A toy drone's camera needs a clear cover that keeps fingers and dust off its lens without changing the focus, 200,000 a year. It is glued into a round recess, 7.1 mm across and 0.9 mm deep, in the camera's face; measured from the recess's floor, a 5.6 mm hole opens behind it, the lens barrel starts 0.5 mm below, and the cover may stand up to 1.5 mm proud of the face. The floor has a relief 1 mm wide and 0.55 mm deep, running from the hole to the recess's edge, for whatever the making leaves on the back.

I want a domed cover, which looks like a lens and is stiffer than a flat disc. But a dome with two equal radii would act as a weak lens. For no optical power, the inner radius must be the outer one less t(1 - 1/n). With acrylic at n = 1.49, 1 mm thick and 12.5 mm outside, that gives 12.17 mm inside.

The disc is 7 mm across, with 0.05 mm of play all round. It rests on a flat ring from 2.8 mm radius outward, so the curved inner face covers exactly the hole that the camera looks through. It rises 1.5 mm in the middle, 0.6 mm proud of the face.

It is moulded in acrylic in a polished cavity. A 0.5 mm pin gate feeds the flat ring at 3.1 mm radius, outside the view, and its stub drops into the relief.

CAD program (OpenSCAD, mm):

```openscad
// Camera window. A shell without optical power: its inner radius is the outer one less what the acrylic's thickness asks.

$fn = 96;

WINDOW_D = 7;
WINDOW_R = 12.5;
WINDOW_T = 1;
ACRYLIC_INDEX = 1.49;
CAMERA_BARREL_D = 5.4;
ARC_STEPS = 24;

r = WINDOW_D / 2;
seat = CAMERA_BARREL_D / 2 + 0.1;
inner = WINDOW_R - WINDOW_T * (1 - 1 / ACRYLIC_INDEX);
crown = WINDOW_T + WINDOW_R - sqrt(pow(WINDOW_R, 2) - pow(r, 2));

// Points of a dome's profile, from its top on the axis out to half_width
function dome(radius, top, half_width) = [
    for (i = [0:ARC_STEPS])
        let (a = asin(half_width / radius) * i / ARC_STEPS)
        [radius * sin(a), top - radius * (1 - cos(a))]
];

function reversed(points) = [for (i = [len(points) - 1:-1:0]) points[i]];

module window() {
    rotate_extrude()
        polygon(concat(
            dome(inner, crown - WINDOW_T, seat),
            [[seat, 0], [r, 0]],
            reversed(dome(WINDOW_R, crown, r))
        ));
}

window();
```
